Where a flat three-core lead, 4.2 x 1.4 mm, leaves a steering servo, it needs protection from the metal edge, from sharp bending and from tugs that would reach its solder joints. The wall is 0.9 mm thick, with a notch 5.8 mm wide. Measured from the lead's centre, the notch's floor is 1.5 mm below, and a second case part closes it 1.2 mm above during assembly. Behind the wall is a pocket 9.8 mm wide and about 3 mm deep, and outside there is free space for 7 mm. Track grit, spray and grease reach it. The lead is threaded through before it is soldered. 4,000 a year.

The closing case part can do the gripping, so no clip or glue is needed. The neck is 3.0 mm high in a notch that closes to 2.7 mm. That 0.3 mm squeezes 1.6 mm of rubber above and below the lead by about a fifth, which seals the notch and holds the lead.

NBR withstands the grease and is soft enough to be squeezed like this. It is moulded in one piece round a slot of 4.2 x 1.4 mm.

A flange 7.6 mm wide and 1 mm thick sits behind the wall and overlaps the notch by 0.9 mm on each side, so a tug ends at the wall. Outside, a collar of 6.4 x 4.0 mm covers the edges of the notch.

From there the sleeve tapers from 6.0 x 3.4 to 5.1 x 2.7 mm and ends 6 mm from the wall. It becomes more flexible toward its tip, so the lead bends in a curve.

The model, in CadQuery:

```python
"""Grommet. Its origin lies where the lead passes the outer face of the case."""

import cadquery as cq

WALL = 0.9
CORE_D = 1.4
COLLAR_W, COLLAR_H, COLLAR_L = 6.4, 4.0, 1.3
SLEEVE_ROOT, SLEEVE_TIP, GROMMET_L, GROMMET_R = (6.0, 3.4), (5.1, 2.7), 6.0, 0.6
NECK_W, NECK_H = 5.8, 3.0  # the case part that closes the notch squeezes the neck by 0.3, and so it grips the lead
FLANGE_W = 7.6
FLANGE_L = 1.0


def grommet_section(width, height):
    return cq.Sketch().rect(width, height).vertices().fillet(GROMMET_R)


sleeve = (
    cq.Workplane("XZ", origin=(0, -COLLAR_L, 0))
    .placeSketch(
        grommet_section(*SLEEVE_ROOT),
        grommet_section(*SLEEVE_TIP).moved(cq.Location(cq.Vector(0, 0, GROMMET_L - COLLAR_L))),
    )
    .loft()
)
collar = cq.Workplane("XZ").placeSketch(grommet_section(COLLAR_W, COLLAR_H)).extrude(COLLAR_L)

# Neck in the notch, and a flange behind the wall
neck = cq.Workplane("XY").box(NECK_W, WALL, NECK_H, centered=(True, False, True))
flange = (
    cq.Workplane("XZ", origin=(0, WALL, 0))
    .placeSketch(grommet_section(FLANGE_W, NECK_H))
    .extrude(-FLANGE_L)
)

lead = cq.Workplane("XZ").slot2D(3 * CORE_D, CORE_D).extrude(GROMMET_L, both=True)

result = sleeve.union(collar).union(neck).union(flange).cut(lead)
```
